A depth camera in the column of a delivery robot watches the floor ahead. This part holds it in the column's front and closes the opening round it. The datum is the opening's centre, on the front face of the column's panel.

- Opening: 108 × 46, corners of 8, through 4 mm of panel and sheet.
- Camera: 90 × 25 × 25 with rounded ends. In its back are two M3 threads, 45 apart, and a USB socket in the middle.
- View: 35 degrees below the horizontal.
- Another camera's lens, 12 across, lies 49 above and must stay free.
- Bumper line: 25 ahead of the panel. The camera stays behind it.
- The column's face must keep free of screws.
- 300 a year.

The camera sits askew to the face that holds it. A mould would need slides for that tilted pocket, which 300 pieces a year don't repay, so the pod is printed in PA12 powder, where the angle costs nothing.

A flange of 118 × 58 laps the opening by about 5 or more all round. That gives a land for adhesive, so no screw shows. It is 7 thick, with its front edge rounded to 4, and ends 30 above the centre, well below the other lens.

The pocket leans by 35 degrees, with 0.4 of play round the camera and 3.6 mm walls. Its 3 mm floor has two 3.4 holes for the M3 screws and a 14 mm hole for the plug. The seat lies 8 behind the panel's face, so the camera's foremost edge stands 20 ahead of it, 5 behind the bumper line.

The part in build123d (millimetres):

```python
"""Camera pod."""

import math
from build123d import *

CLEAR = {3: 3.4, 4: 4.5, 5: 5.5, 6: 6.6, 8: 9}
POD_WINDOW = (108, 46)
POD_TILT = 35
POD_SEAT = (3, -8)
DEPTH_CAMERA, DEPTH_SCREW_X = (90, 25, 25), 22.5
EAR_T = 3
X = Vector(1, 0, 0)


def tan(degrees):
    return math.tan(math.radians(degrees))


def pair(x, y=0):
    return [(x, y), (-x, y)]


def rounded(w, l, r, plane=Plane.XY, at=((0, 0),)):
    with BuildSketch(plane) as sketch:
        with Locations(*at):
            RectangleRounded(w, l, r) if r else Rectangle(w, l)
    return sketch.sketch


def discs(d, plane=Plane.XY, at=((0, 0),)):
    with BuildSketch(plane) as sketch:
        with Locations(*at):
            Circle(d / 2)
    return sketch.sketch


def cut_through(sketch):
    extrude(sketch, 1500, both=True, mode=Mode.SUBTRACT)


def drill(d, spots, plane=Plane.XY, depth=None):
    """Holes square to the plane: right through, or so deep behind it."""
    if depth:
        extrude(discs(d, plane, spots), -depth, mode=Mode.SUBTRACT)
    else:
        cut_through(discs(d, plane, spots))


def pod_seat():
    """Where the depth camera's back lies in the pod, looking down."""
    return Plane((0, *POD_SEAT), X, (0, -tan(POD_TILT), 1))


w, h, _ = DEPTH_CAMERA
with BuildPart() as pod:
    extrude(rounded(POD_WINDOW[0] + 10, POD_WINDOW[1] + 12, 14, at=[(0, 1)]), 7)
    fillet(pod.edges().group_by(Axis.Z)[-1], 4)
    extrude(rounded(w + 8, h + 8, 16, pod_seat().offset(-EAR_T)), 17)
    extrude(rounded(w + 0.8, h + 0.8, 12.4, pod_seat()), 50, mode=Mode.SUBTRACT)
    drill(CLEAR[3], pair(DEPTH_SCREW_X), pod_seat(), EAR_T)
    drill(14, [(0, 0)], pod_seat(), EAR_T)

result = pod.part
```
